- Closes a cassette tunnel against laser light. It swings up 22 degrees to let a cassette pass and falls shut by weight.
- Datum: the hinge axis; a runs from it toward the tunnel, z up.
- Tunnel: a 60 to 102, z 13.5 to 24.5; a 12 mm wide slot runs down from its floor. The guide has a 3.5 mm slit for the shutter, with a sill at z -2 to rest on.
- A passing cassette's top is at z 19.7.
- Hub: a lever beside the slit, M3 threads at a 16 and 40, z 3.5. It takes the lifting force.
- Safety sensor: inductive, 6 mm across, looks up from z -15 at a 120, 5.5 mm beside the slit's middle. It senses any metal within 1.5 mm, and must lose it as soon as the shutter lifts.
- Stray 1064 nm light, some soot.
- 200 a year.

Light weight and a dull face matter here, so it is 1.5 mm 5052 sheet, laser cut, bent once and black anodised. In the 3.5 mm slit it hangs with 1 mm of air on each side and can't bind.

The blade covers the tunnel from a 54 to 105 and up to z 29, past its edges on every side, and its lower edge rests on the sill. Lifted by 22 degrees, that edge stands nearly 24 mm over the hinge line at the tunnel's near side, over the cassette's 19.7.

The sensor's target is a bent flange at the far end, 11 mm wide, 0.8 mm over the sensor. So far from the hinge, one degree of lift raises it by 2.1 mm, to 2.9, and the sensor lets go at once. It senses all metals, so aluminium will do.

Two 3.2 mm holes, a close fit on M3, fix the blade's angle on the lever.

CAD program (FreeCAD, mm):

```python
"""Shutter. It hangs free in the guide's slit, and falls shut across the tunnel by its weight. The flange at its far end covers the sensor
that lets the laser fire; when the shutter rises, nothing but air lies over that sensor.
The origin is on the hinge axis: a runs along -x, height along y, and z across the slit toward the sensor."""

import math

import FreeCAD as App
import Part
from FreeCAD import Vector

SHEET = 1.5  # thickness, and inside bend radius
SHUTTER_X = 112
SHUTTER_AT = (224, 135)
SHUTTER_SILL = 133
SHUTTER_SENSOR_AT, SHUTTER_SENSOR_Z, SHUTTER_SENSOR_GAP, TARGET_W, TARGET_ROOT = (117.5, 104), 120, 0.8, 11, -9
TARGET_Y = [SHUTTER_SENSOR_AT[1] - SHUTTER_AT[0] + u * TARGET_W / 2 for u in (-1, 1)]  # from here on, about the shutter's pin
SHUTTER_OUTLINE = [(TARGET_Y[0], TARGET_ROOT), (TARGET_Y[1], TARGET_ROOT), (-109, SHUTTER_SILL - SHUTTER_AT[1]), (-75, SHUTTER_SILL - SHUTTER_AT[1]), (-71, -0.5),
                   (-12, -0.5), (-12, 8), (-54, 29), (-105, 29), (TARGET_Y[0], 1)]
SHUTTER_SCREWS, SHUTTER_SCREW_HOLE = [(-40, 3.5), (-16, 3.5)], 3.2  # ISO 273, fine
TOWER_REACH = 121  # free edge of the flange; a place in the machine, like SHUTTER_X


def outline(points, radii):
    """A polygon whose corners are rounded by the radii, one for each point."""
    corners = []
    for i, (point, r) in enumerate(zip(points, radii)):
        if not r:
            corners.append([point])
            continue
        back = (points[i - 1] - point).normalize()
        ahead = (points[(i + 1) % len(points)] - point).normalize()
        half = back.getAngle(ahead) / 2
        start = point + back * (r / math.tan(half))
        middle = point + (back + ahead).normalize() * (r / math.sin(half) - r)
        end = point + ahead * (r / math.tan(half))
        corners.append([start, middle, end])
    edges = []
    for corner, following in zip(corners, corners[1:] + corners[:1]):
        if len(corner) == 3:
            edges.append(Part.Arc(*corner).toShape())
        edges.append(Part.LineSegment(corner[-1], following[0]).toShape())
    return Part.Face(Part.Wire(edges))


under = SHUTTER_SENSOR_Z + SHUTTER_SENSOR_GAP - SHUTTER_AT[1]

plate = outline([Vector(x, y, -SHEET / 2) for x, y in SHUTTER_OUTLINE], [0, 0, 2, 2, 2, 2, 2, 4, 2, 4])
shutter = plate.extrude(Vector(0, 0, SHEET))
for x, y in SHUTTER_SCREWS:
    shutter = shutter.cut(Part.makeCylinder(SHUTTER_SCREW_HOLE / 2, 3 * SHEET, Vector(x, y, -1.5 * SHEET)))

# the flange, bent up from the foot of the plate
section = [(under, TOWER_REACH - SHUTTER_X), (under, -SHEET / 2), (TARGET_ROOT, -SHEET / 2),
           (TARGET_ROOT, SHEET / 2), (under + SHEET, SHEET / 2), (under + SHEET, TOWER_REACH - SHUTTER_X)]
flange = outline([Vector(TARGET_Y[0], y, z) for y, z in section], [0, 2 * SHEET, 0, 0, SHEET, 0])
shutter = shutter.fuse(flange.extrude(Vector(TARGET_W, 0, 0))).removeSplitter()

result = shutter
Part.show(result)
```
